Servo motor shaft, 3,000 r/min at most, 6,000 a year. z runs rearward from the mounting face.

- Output: plain 35 mm end, z = -79 to -3, no keyway. Belt pull at z = -41.75: 1,470 N steady, 1,860 N in peaks with 71.1 N m. Axial load 490 N either way.
- Front bearing, fixed: bore 45, z = 6 to 25, with a 45 × 1.75 circlip in front.
- Rear bearing, floating: bore 30, z = 158 to 174.
- Rotor: three cores, bore 50.03, from z = 44 to 149, pressed on over one 6 × 6 × 100 key. A 5 mm ring of bore 50.00 is shrunk on at each end of them.
- Encoder coupling: slot 3 wide and 4 deep, mouth at z = 174.3, in a 20 mm hole.

The cores, rings and rear bearing go on from the rear.

The rotor parts come on from behind, so diameters fall that way from a 55 collar: 50.07 for cores and rings, 37 as the rear bearing's stop, 30.012 for its journal and a 12 stub. The collar's rear face at z = 39 stops the front ring; its front face at 25 stops the fixed bearing, whose journal is 45.012. The circlip's groove is 42.5.

C45 is turned and then ground between centres, with run-outs for the wheel. The weakest loaded one is 34.4 across at z = -3. There 1,860 N × 38.75 mm gives 18 MPa in bending and 71.1 N m gives 9 MPa in torsion, which is low even with the notch.

The key sits 3.5 deep in a slot 100 long. The stub becomes a tongue 3 wide and 4 long with a lead-in on each flank. It is milled last, once the spare end with the rear centre is cut off.

The model, in build123d:

```python
"""Shaft."""

import math
from build123d import *

LEAD_IN = 0.5
STACK_Z = 44
LAMINATION_T = 0.5
LAMINATIONS = 210
STACK_L = LAMINATIONS * LAMINATION_T
STACK_END = STACK_Z + STACK_L
CORE_BORE = 50
SHRINK = 0.07
KEY_W = 6
KEY_L = 100
KEY_SUNK = 3.5
BALANCE_T = 5
FRONT_BEARING, FRONT_BEARING_Z = (45, 85, 19), 6  # 6209, fixed
REAR_BEARING, REAR_BEARING_Z = (30, 62, 16), 158  # 6206, floating
FRONT_HUB_END = FRONT_BEARING_Z + FRONT_BEARING[2]
SHAFT_D, SHAFT_END, SHOULDER_Z, SHOULDER_D = 35, -79, -3, 44.8
JOURNAL_FIT = 0.012  # m5
COLLAR_D, ABUTMENT_D, STUB_D, STUB_Z = 55, 37, 12, REAR_BEARING_Z + REAR_BEARING[2]
UNDERCUT_W, UNDERCUT_DEEP = 2, 0.3  # wheel run-outs
CENTRE_D = 8  # centre hole
FRONT_CLIP = dict(groove=42.5, t=1.75, lug=6.7, b=4.7, hole=2.5, wide=5, gap=5.6)  # DIN 471 45 x 1.75
CLIP_PLAY = 0.1
TONGUE_W = 3
TONGUE_H = 4


def lean(depth, angle):
    return depth * math.tan(math.radians(angle))


def figure(points, plane=Plane.XY):
    """A closed outline through (u, v) or (u, v, corner radius)."""
    with BuildSketch(plane) as sketch:
        with BuildLine():
            Polyline(*[p[:2] for p in points], close=True)
        make_face()
        for p in points:
            if len(p) == 3:
                fillet(sketch.vertices().sort_by_distance((p[0], p[1], 0))[0], p[2])
    return sketch.sketch


def section(points):
    """Half section (radius, z) of a round piece."""
    return figure(points, Plane.XZ)


def tube(bore, outside, z0, z1, inner=0, outer=0):
    """Half section of a ring, with chamfers on its inner and outer edges."""
    a, b = bore / 2, outside / 2
    points = [(a, z0 + inner), (a + inner, z0), (b - outer, z0), (b, z0 + outer), (b, z1 - outer), (b - outer, z1), (a + inner, z1), (a, z1 - inner)]
    return section(list(dict.fromkeys(points)))


def on_top(y, z):
    """A place on the +Y side: its Z points away from the axis, its Y toward the output end."""
    return Plane(origin=(0, y, z), x_dir=(1, 0, 0), z_dir=(0, 1, 0)).location


def shaft_ends(stock=0.0):
    """The shaft's outline from each end to the collar, without its grooves; stock is left on what is ground."""
    out, front, rear, core = (d / 2 + stock for d in (SHAFT_D, FRONT_BEARING[0] + JOURNAL_FIT, REAR_BEARING[0] + JOURNAL_FIT, CORE_BORE + SHRINK))
    shoulder, collar, abutment, stub = (d / 2 for d in (SHOULDER_D, COLLAR_D, ABUTMENT_D, STUB_D))
    seat_from, seat_to, journal_end = STACK_Z - BALANCE_T, STACK_END + BALANCE_T + 1, REAR_BEARING_Z + REAR_BEARING[2]
    return ([(SHAFT_D / 2 - 1, SHAFT_END), (out, SHAFT_END + 1 + stock), (out, SHOULDER_Z), (shoulder - LEAD_IN, SHOULDER_Z), (shoulder, SHOULDER_Z + LEAD_IN), (shoulder, FRONT_BEARING_Z - 1.5),
             (front, FRONT_BEARING_Z - 0.3), (front, FRONT_HUB_END), (collar - LEAD_IN, FRONT_HUB_END), (collar, FRONT_HUB_END + LEAD_IN), (collar, seat_from)],
            [(stub, STUB_Z + TONGUE_H), (stub, journal_end), (rear - stock - LEAD_IN, journal_end), (rear, journal_end - LEAD_IN - stock), (rear, REAR_BEARING_Z), (abutment, REAR_BEARING_Z),
             (abutment, seat_to), (core - stock - LEAD_IN, seat_to), (core, seat_to - 1 - 2 * stock), (core, seat_from), (collar, seat_from)])


SHAFT_GROOVES = [(SHAFT_D - 2 * UNDERCUT_DEEP, SHOULDER_Z - UNDERCUT_W, SHOULDER_Z),
                 (FRONT_CLIP["groove"], FRONT_BEARING_Z - FRONT_CLIP["t"] - CLIP_PLAY, FRONT_BEARING_Z),
                 (FRONT_BEARING[0] - 2 * UNDERCUT_DEEP, FRONT_HUB_END - UNDERCUT_W, FRONT_HUB_END),
                 (REAR_BEARING[0] - 2 * UNDERCUT_DEEP, REAR_BEARING_Z, REAR_BEARING_Z + UNDERCUT_W)]
KEY_Y, KEY_Z = (CORE_BORE + SHRINK) / 2 - KEY_SUNK, STACK_Z + STACK_L / 2


def tongue_cuts():
    """What is milled from a shaft's end, above z = 0, to leave a tongue along Y with a lead-in on each flank."""
    flank = [(TONGUE_W / 2, 0), (STUB_D, 0), (STUB_D, TONGUE_H), (TONGUE_W / 2 - LEAD_IN, TONGUE_H), (TONGUE_W / 2, TONGUE_H - LEAD_IN)]
    with BuildPart() as cuts:
        extrude(section(flank), STUB_D, both=True)
        mirror(about=Plane.YZ)
    return cuts.part


front, rear = shaft_ends()
flanks = Pos(Z=STUB_Z) * tongue_cuts()
with BuildPart() as shaft:
    revolve(section([(0, SHAFT_END + lean(CENTRE_D / 2, 60)), (CENTRE_D / 2, SHAFT_END), *front, *rear[-2::-1], (0, STUB_Z + TONGUE_H)]), Axis.Z)
    for floor, z0, z1 in SHAFT_GROOVES:
        revolve(tube(floor, COLLAR_D, z0, z1), Axis.Z, mode=Mode.SUBTRACT)
    add(flanks, mode=Mode.SUBTRACT)
    with BuildSketch(Plane(on_top(KEY_Y, KEY_Z))):
        SlotOverall(KEY_L, KEY_W, rotation=90)
    extrude(amount=KEY_W, mode=Mode.SUBTRACT)

result = shaft.part
```
